- Stores a steel cable 0.9 mm thick that carries a medical source. 120 a year.
- 1,860 mm are wound up at rest, and up to 1,583 mm run out in use. The cable must always leave on the same line, 44.55 mm from the reel's axis and 19.5 mm from the housing's floor.
- The reel turns on a fixed arbor with a left-handed M16 x 2 thread.
- A 6 mm dowel, parallel to the axis at 22 mm radius, drives it; the reel slides along the dowel.
- Around it is a shroud of 90.8 mm bore. There are 36 mm between the driving arm and the housing's floor, for reel and travel.
- Two stop pins with 5 mm stems, 8 mm long, go into the floor side at 39 mm radius, 20 degrees apart. Their heads are 2 mm high.
- Greatest pull: 56 N, from a hand crank. The cable's plain tail must be replaceable.
- While the cable is changed, a service pin holds the empty reel. It goes in through a 4.2 mm hole in the shroud, 19 mm from the floor and a quarter turn past the point where the cable meets the reel.

The cable must leave on one line, so its groove has the arbor's lead of 2 mm and the same hand. Thread, groove and rim are cut in one chucking, in aluminium, which keeps a part that starts and stops with the cable at about 0.3 kg.

The rim is 90 mm, and the groove 1 mm wide and 0.9 mm deep. The cable lies flush, and the shroud's 0.4 mm gap is too small for it to climb out. One turn takes 280 mm, so 1,860 mm need 6.65 turns and 13.3 mm of travel. With a width of 19 mm and the pin heads, that fits the 36 mm.

About one wrap stays on in use. At a friction of 0.15 it cuts the 56 N to about 22 N at the tail, which sits in a slanted 2 mm hole under an M3 set screw. Both ends of the groove run out in a 30 degree cone, so no rib ends in a sliver.

The model, in CadQuery:

```python
"""Reel, drawn parked, with its axis on z. The driving arm ends at z = -2.5, the cable's line is at z = 14 and the housing's floor at z = 33.5. The groove is left-handed."""

import math
import cadquery as cq

PITCH = {3: 0.5, 4: 0.7, 5: 0.8, 6: 1, 8: 1.25, 10: 1.5, 12: 1.75}
POINT = math.tan(math.radians(31))  # length of a twist drill's point, in radii
CABLE_D = 0.9
CABLE_X = 14
REEL_D, REEL_Z, REEL_GROOVE, REEL_LEAD, REEL_TURNS = 90, (12, 31), 1, 2, 6.65  # parked, it holds 1,860 of a cable 2,100 long
REEL_R = (REEL_D - CABLE_D) / 2
REEL_TAPER, REEL_TAPER_ANGLE = 1, 30  # the groove runs out in a flat cone at each end, so that its rib ends blunt
ANCHOR_D, ANCHOR_L, ANCHOR_SLANT, ANCHOR_SCREW, ANCHOR_THREAD = 2, 21, 35, 15, 9  # the hole for the cable's tail, and where its set screw crosses it
ANCHOR_MOUTH = (4.2, 3)  # it clears the ribs away, so that the set screw's thread starts under the groove
DOG_SCREW, DOG = (3, 6), (2, 1.5)  # ISO 4028
ARBOR_D = 16
DRIVER_R = 22
DRIVER_PIN = (6, 40)
PARK_R = 39
PARK_PINS_AT = (240, 260)
PARK_STEM = (5, 8)
SERVICE_PIN = 4.2
SERVICE_RISE = REEL_LEAD / 4  # its hole lies in the middle of the groove, and cuts right through both ribs
UP = (0, 0, 1)
DOWN = (0, 0, -1)
FORE = (0, -1, 0)
RIGHT = (1, 0, 0)
LEFT = (-1, 0, 0)


def drilled(at, along, d, depth, blind=False, pitch=0, sink=0):
    """A hole, as the solid to cut: where it starts, its way, finished diameter and depth; thread pitch and countersink. Threads stand at their major diameter; the tap drill runs three pitches further."""
    r, core = d / 2, (d - pitch) / 2
    mouth = [(sink / 2, -1), (sink / 2, 0), (r, sink / 2 - r)] if sink else [(r, -1)]
    end = depth + 3 * pitch
    run_out = [(core, depth), (core, end)] if pitch else []
    floor = [*run_out, (0, end + core * POINT)] if blind else [(0, depth)]
    return turn([(0, -1), *mouth, (r, depth), *floor]).val().moved(cq.Plane(at, normal=along).location)


def tapped(at, along, d, depth, blind=False):
    return drilled(at, along, d, depth, blind, PITCH[d])


def dowelled(at, along, d, depth):
    """A blind reamed hole that takes a dowel so deep."""
    return drilled(at, along, d, depth + 1.5, blind=True)


def polar(r, degrees):
    return r * math.cos(math.radians(degrees)), r * math.sin(math.radians(degrees))


def place(frame, *at):
    return tuple(round(v, 3) for v in (frame * cq.Location(cq.Vector(*at))).toTuple()[0])


def heading(frame, way):
    start, end = frame.toTuple()[0], (frame * cq.Location(cq.Vector(*way))).toTuple()[0]
    return tuple(round(b - a, 6) for a, b in zip(start, end))


def turn(profile):
    """Revolves an outline of (radius, height) about z."""
    return cq.Workplane("XZ").polyline(profile).close().revolve(360, (0, 0), (0, 1))


REEL_TAPER_L = REEL_TAPER / math.tan(math.radians(REEL_TAPER_ANGLE))
REEL_PROFILE = [(ARBOR_D / 2, REEL_Z[0]), (REEL_D / 2 - REEL_TAPER, REEL_Z[0]), (REEL_D / 2, REEL_Z[0] + REEL_TAPER_L),
                (REEL_D / 2, REEL_Z[1] - REEL_TAPER_L), (REEL_D / 2 - REEL_TAPER, REEL_Z[1]), (ARBOR_D / 2, REEL_Z[1])]
GROOVE_START = CABLE_X - 1.75 * REEL_LEAD  # the groove crosses the cable's line at the top
WOUND = cq.Location((0, 0, CABLE_X + REEL_TURNS * REEL_LEAD), (0, 0, 1), -360 * REEL_TURNS)  # from the empty reel to the parked one
ANCHOR = WOUND * cq.Location((0, REEL_R, 0), (0, 0, 1), -ANCHOR_SLANT)
REEL_HOLES = [
    drilled((DRIVER_R, 0, REEL_Z[0]), UP, DRIVER_PIN[0] + 0.3, REEL_Z[1] - REEL_Z[0], sink=DRIVER_PIN[0] + 2),
    *[dowelled((*polar(PARK_R, a), REEL_Z[1]), DOWN, *PARK_STEM) for a in PARK_PINS_AT],
    drilled(place(ANCHOR, -2, 0, 0), heading(ANCHOR, RIGHT), ANCHOR_D, ANCHOR_L, blind=True),
    drilled(place(ANCHOR, ANCHOR_SCREW, ANCHOR_THREAD, 0), heading(ANCHOR, FORE), *ANCHOR_MOUTH, blind=True),
    tapped(place(ANCHOR, ANCHOR_SCREW, ANCHOR_THREAD, 0), heading(ANCHOR, FORE), DOG_SCREW[0], ANCHOR_THREAD - DOG[1] + 0.9, blind=True),
    drilled(place(WOUND, REEL_D / 2, 0, SERVICE_RISE), heading(WOUND, LEFT), SERVICE_PIN, 8, blind=True),
]

helix = cq.Wire.makeHelix(REEL_LEAD, REEL_LEAD, REEL_D / 2, cq.Vector(0, 0, GROOVE_START), lefthand=True)
one_turn = (
    cq.Workplane("XZ")
    .center(REEL_D / 2, GROOVE_START)
    .rect(2 * CABLE_D, REEL_GROOVE)
    .sweep(cq.Workplane(obj=helix), isFrenet=True)
)

reel = turn(REEL_PROFILE).rotate((0, 0, 0), (0, 0, 1), 45)
for k in range(math.ceil((REEL_Z[1] - GROOVE_START) / REEL_LEAD)):
    reel = reel.cut(one_turn.translate((0, 0, k * REEL_LEAD)))
for hole in REEL_HOLES:
    reel = reel.cut(hole)

result = reel
```
